- Closes the back of a lamp cluster on a vehicle's end face and holds its lights. It is the left one, as seen facing that end.
- Coordinates: mm left of the centreline, and height above ground. Depths run back from the rear of the 2 mm face panel.
- The frame behind the panel has a window through (141, 755), (213, 629), (353, 696) and (353, 755), open at the top. The panel's bend begins at height 769.
- Five 2.9 mm tapping screws come through the panel at (337, 741), (274, 758), (213, 758), (158, 757) and (186, 698).
- A 68 x 36 mm lamp, centred at (290, 714) and turned 26 degrees, ends at depth 35 with an M5 thread in its back.
- A 70 x 12 mm LED module is glued in near (203, 706). One 6 mm lead enters.
- Both lights are IP67 by themselves. Rain and hosing; 50 a year.

At 50 a year, a slanted box with five bosses doesn't pay for a mould, so it is printed in PA12 powder, which needs no supports inside.

The outline follows the frame's window with a few millimetres of play. The box is 38 mm deep with a 3 mm floor, so the lamp's back rests on the floor and one M5 screw through a 5.5 mm hole holds it. The same floor carries the LED module.

Each tapping screw has an 11 mm boss with a 2.3 mm pilot hole, 12 mm deep. Four bosses grow out of the 3 mm walls. The fifth stands clear, so a 4 mm rib ties it to the outer wall.

As the lights are sealed themselves, the box doesn't try to be watertight: a 4 mm hole near the lowest corner drains it. A 10 mm hole passes the lead.

CAD program (build123d, mm):

```python
"""Left lamp housing, drawn as the right one and then mirrored.

In the result x is minus the distance left of the centreline, and y is the height above ground.
z = 0 is the rear of the face panel, and depths run along -z.
"""

from build123d import *

CLEAR = {3: 3.4, 4: 4.5, 5: 5.5, 6: 6.6, 8: 9, 10: 11, 12: 13, 20: 20.5, 32: 32.5}
LAMP = [(214, 634), (350, 698), (350, 764), (145, 764)]
LAMP_SCREWS = [(337, 741), (274, 758), (213, 758), (158, 757), (186, 698)]
POD_AT = (290, 714)
LAMP_DEPTH = 38
LAMP_WALL = 3
LAMP_LEAD_AT = (232, 705)


def polygon(points, r=0):
    """A face that looks along +z, with corners of radius r."""
    face = Face(Wire.make_polygon(points))
    face = face.fillet_2d(r, face.vertices()) if r else face
    return face if face.normal_at().Z > 0 else -face


def outline(points, r=0):
    add(polygon(points, r))


def span(x0, x1, y0, y1):
    return [(x0, y0), (x1, y0), (x1, y1), (x0, y1)]


def holes(d, points):
    with Locations(*points):
        Circle(d / 2, mode=Mode.SUBTRACT)


def sunk(profile, plane, points):
    """Cuts a round hollow of (radius, z) at each point of a plane."""
    tool = Solid.revolve(Plane.XZ * polygon(profile), 360, Axis.Z)
    add([plane.location * Pos(x, y) * tool for x, y in points], mode=Mode.SUBTRACT)


def drilled(d, depth, plane, points):
    sunk(span(0, d / 2, -depth, 0), plane, points)


def make_right_lamp_housing():
    with BuildPart() as p:
        with BuildSketch():
            outline(LAMP, 4)
        extrude(amount=-LAMP_DEPTH)
        with BuildSketch():
            outline(LAMP, 4)
            offset(amount=-LAMP_WALL)
            holes(11, LAMP_SCREWS)
        extrude(amount=LAMP_WALL - LAMP_DEPTH, mode=Mode.SUBTRACT)
        with BuildSketch():
            with Locations(LAMP_SCREWS[0]):
                Rectangle(12, 4, align=(Align.MIN, Align.CENTER))  # rib to the outer boss
        extrude(amount=-LAMP_DEPTH)
        drilled(2.3, 12, Plane.XY, LAMP_SCREWS)
        drilled(4, LAMP_DEPTH, Plane.XY, [(LAMP[0][0] + 3, LAMP[0][1] + 9)])  # drain
        drilled(CLEAR[5], LAMP_DEPTH, Plane.XY, [POD_AT])
        drilled(10, LAMP_DEPTH, Plane.XY, [LAMP_LEAD_AT])
    return p.part


right = make_right_lamp_housing()
with BuildPart() as p:
    add(right)
    mirror(about=Plane.YZ, mode=Mode.REPLACE)

result = p.part
```
